Eighty of these a year close a small staining chamber and carry its soft grid holder, a disc 44.6 mm across and 4 thick with a 0.3 steel backing and a 10 mm wide tab that reaches 28 from the middle, to the right as seen from the front. Measured from the disc's middle and the door's inner face, the hinge axis lies 32.5 below and 3.5 in front, with 3 mm pins, 20 long, in ears 64.3 apart that reach 4.5 above the axis, and a 4.95 mm latch stem passes 38 above. The disc must stand 1 mm proud of the inner face, where the seal pushes back with about 120 N. Opened, the door rests on a bar 3.9 below the axis that reaches 4.5 in front of it, and a hand may press 50 N on its free edge; uranyl acetate at pH 4, lead citrate at pH 12 and 3% nitric acid drip on it.

The seal needs a flat, stiff backing, and the drips rule out anodised aluminium: anodising dissolves above about pH 9, and lead citrate then eats the aluminium under it. So the door is milled to 7 mm from 8 mm stainless steel 316 plate and left bare, which bears all three liquids. It is 84 wide and 85 high, and weighs about 0.34 kg, where aluminium would weigh 0.11.

The disc sits in a 44 mm seat, 3.3 deep, and its 0.6 of extra diameter holds it. A slot runs 8 mm past the tab, so the tab can be gripped to pull the disc out. Behind the seat 3.7 mm remains. Even if the whole width were that thin, 120 N over the 70.5 mm from hinge to latch would bow it by under 0.02 mm.

A 64 mm tongue runs between the ears. Its pin holes are 22 deep, so the 20 mm pins can be driven inward to free the door. At 50 N on the edge the bar acts only 4.8 mm from the axis, and with the door's own weight each pin carries about 410 N: 14 MPa on 10 mm of hole. PTFE grease in the holes keeps steel from galling on steel.

The model, in FreeCAD:

```python
"""Door, of bare stainless steel 316. x = y = 0 is the disc's middle, z = 9 the door's inner face; +y points from hinge to latch, +z to the front."""

import FreeCAD as App
import Part
from FreeCAD import Vector

DOOR_W, DOOR_Y1, DOOR_Z, DOOR_T, DOOR_R, NOSE_R = 84, 49, 9, 7, 4, 3
HINGE_Y, HINGE_Z, TONGUE_W, NOTCH_Y = -32.5, DOOR_Z + DOOR_T / 2, 64, -23
PIN_DEEP = 22  # the hinge pins are driven on inward to free the door
GRID_PLATE_D = 44
GRID_PLATE_SUNK = 3
BACKING_T = 0.3
GRID_SEAT_DEEP = GRID_PLATE_SUNK + BACKING_T
TAB_SLOT_W = 10.6
TAB_SLOT_END = 36
LATCH_Y = 38
STEM_BORE = 5
PIN_EYE = 3.05
LEAD_IN = 0.3  # chamfer at the mouth of each fit
UP = Vector(0, 0, 1)


def drilled(d, deep, mouth, inward):
    """A blind hole with the drill's point."""
    bore = Part.makeCylinder(d / 2, deep, mouth, inward)
    point = Part.makeCone(d / 2, 0, 0.3 * d, mouth + inward * deep, inward)
    return bore.fuse(point)


def lead_in(d, mouth, inward):
    return Part.makeCone(d / 2 + LEAD_IN, d / 2 - 0.2, LEAD_IN + 0.2, mouth, inward)


x, tongue, nose = DOOR_W / 2, TONGUE_W / 2, HINGE_Y - DOOR_T / 2
side = [(tongue, nose), (tongue, NOTCH_Y), (x, NOTCH_Y), (x, DOOR_Y1)]
points = side + [(-u, v) for u, v in side[::-1]]
radii = (0, 3.5, 2, DOOR_R, DOOR_R, 2, 3.5, 0)

corners = [Vector(u, v, DOOR_Z) for u, v in points]
door = Part.Face(Part.makePolygon(corners + corners[:1])).extrude(UP * DOOR_T)
for (u, v), radius in zip(points, radii):
    if radius:
        middle = Vector(u, v, DOOR_Z + DOOR_T / 2)
        upright = [e for e in door.Edges if e.CenterOfMass.distanceToPoint(middle) < 1e-3]
        door = door.makeFillet(radius, upright)

nose_edges = [e for e in door.Edges
              if abs(e.CenterOfMass.y - nose) < 1e-3 and abs(e.CenterOfMass.x) < 1e-3]
door = door.makeFillet(NOSE_R, nose_edges)

disc = Vector(0, 0, DOOR_Z)
seat = Part.makeCylinder(GRID_PLATE_D / 2, GRID_SEAT_DEEP, disc)
tab_slot = Part.makeBox(TAB_SLOT_END, TAB_SLOT_W, GRID_SEAT_DEEP, Vector(0, -TAB_SLOT_W / 2, DOOR_Z))
end_edges = [e for e in tab_slot.Edges
             if abs(e.CenterOfMass.x - TAB_SLOT_END) < 1e-3 and abs(e.CenterOfMass.y) > TAB_SLOT_W / 2 - 1e-3]
tab_slot = tab_slot.makeFillet(4.5, end_edges)
door = door.cut(seat.fuse(tab_slot).removeSplitter())
door = door.cut(lead_in(GRID_PLATE_D, disc, UP))

latch = Vector(0, LATCH_Y, DOOR_Z)
door = door.cut(Part.makeCylinder(STEM_BORE / 2, DOOR_T, latch))
door = door.cut(lead_in(STEM_BORE, latch, UP))

for sign in (1, -1):
    mouth, inward = Vector(sign * tongue, HINGE_Y, HINGE_Z), Vector(-sign, 0, 0)
    door = door.cut(drilled(PIN_EYE, PIN_DEEP, mouth, inward))
    door = door.cut(lead_in(PIN_EYE, mouth, inward))

result = door.removeSplitter()
Part.show(result)
```
